- Purpose: it closes the back of a tall cabinet under its top, and holds the bracket of the strap that stops the cabinet from tipping.
- Heights are measured down from the top's underside, and widths from the cabinet's centre line.
- The top, 18 thick, lies on it and is glued.
- Posts stand 350 to each side. Their round-ended mortises are 8 wide, 26 deep and 12 to 40 down, centred 12.5 in from the back face.
- The back panel comes up from below. Its shoulder is 50 down; above that a tongue 7.8 thick and 9 high stands in line with the mortises.
- Two blocks, 120 long and 27 high, are screwed to the inner face at 270 to each side, to hold the top down. Each has two 4 mm screws, 30 to either side of its middle and 13.5 down, which go 15 deep into the rail.
- The bracket lies on the outer face. Its two 4 mm screws are 13 right of centre seen from behind, 12 and 32 down, and go 18 deep.
- Load: 500 N down at the centre.
- Yearly need: 300.

The strap decides the section. A 500 N pull at mid-span gives 500 x 700 / 4 = 87,500 Nmm. The rail is 50 x 25, and the groove for the panel takes 10 from its lower edge. Counting only the 40 above the groove, less the bracket's holes, the stress is about 14 MPa. Mahogany breaks at some 70, and the glued top and back help.

The groove is 8 wide and runs the whole length, so the panel's tongue is glued all along. The tenons start just above the groove's depth and end 12 below the top, which leaves wood above the mortise at the post's end. They are 27.8 high and 25 long, with round edges.

The rail is crosscut, then grooved and drilled lying flat. The bracket's pilots are 2.8 wide and 19 deep, so they stay 6 short of the inner face. Four more, 16 deep, take the blocks' screws.

CAD program (CadQuery, mm):

```python
"""Upper back rail, seen from behind: x runs right from the cabinet's centre line, y inward from the outer face,
and z up from the rail's lower edge, which is 50 below the top's underside."""

import cadquery as cq

WIDTH = 800
POST = 50
STOCK = 25  # thickness of rails and doors
SILL, OPENING_H, MIDDLE_H, HEAD_H = 85, 535, 40, 100
OPENING_W = WIDTH - 2 * POST
DECK_Z = SILL + OPENING_H + MIDDLE_H
EAVES = DECK_Z + OPENING_H + HEAD_H
UPPER_BACK_RAIL = (EAVES - 50, EAVES)
JOINT, FIT = 8, 0.2  # width of mortises and grooves; room for glue
LEAD = 1.5  # chamfer that starts a tenon, a tongue or a board into its seat
TENON = 25
END_SHOULDER = 12  # beside a tenon, where the mortise is near an end
GROOVE = 10
BLOCK_H = 27
BLOCK_X = (-270, 270)
BLOCK_SCREWS = (-30, 30)
BRACKET_Z = EAVES - 22  # the wall's bracket goes 50 lower, so the strap tightens as soon as the back lifts
BRACKET_SCREW_X, BRACKET_SCREWS = 13, (-10, 10)
PILOT_4 = 2.8
PILOT_DEPTH = 16
LONG_PILOT = 19


def tenons(length, low, high):
    """Both tenons of a rail, round-edged so that they fill their mortises; length: between the shoulders."""
    width = JOINT - FIT
    return (
        cq.Workplane("YZ", origin=(-length / 2 - TENON, STOCK / 2, (low + high) / 2))
        .slot2D(high - low + width, width, 90)
        .extrude(length + 2 * TENON)
        .faces("|X")
        .edges()
        .chamfer(LEAD)
    )


height = UPPER_BACK_RAIL[1] - UPPER_BACK_RAIL[0]

# the heights of the centres of a tenon's round edges
low = GROOVE + JOINT / 2
high = height - END_SHOULDER - JOINT / 2

block_screws = [(x + s, height - BLOCK_H / 2) for x in BLOCK_X for s in BLOCK_SCREWS]
bracket_screws = [(BRACKET_SCREW_X, BRACKET_Z + s - UPPER_BACK_RAIL[0]) for s in BRACKET_SCREWS]

groove = cq.Workplane("XY").box(OPENING_W, JOINT, GROOVE, centered=(True, True, False)).translate((0, STOCK / 2, 0))

result = (
    cq.Workplane("XY")
    .box(OPENING_W, STOCK, height, centered=(True, False, False))
    .cut(groove)
    .union(tenons(OPENING_W, low, high))
    .copyWorkplane(cq.Workplane("XZ", origin=(0, STOCK, 0)))
    .pushPoints(block_screws)
    .circle(PILOT_4 / 2)
    .cutBlind(PILOT_DEPTH)
    .copyWorkplane(cq.Workplane("XZ"))
    .pushPoints(bracket_screws)
    .circle(PILOT_4 / 2)
    .cutBlind(-LONG_PILOT)
)
```
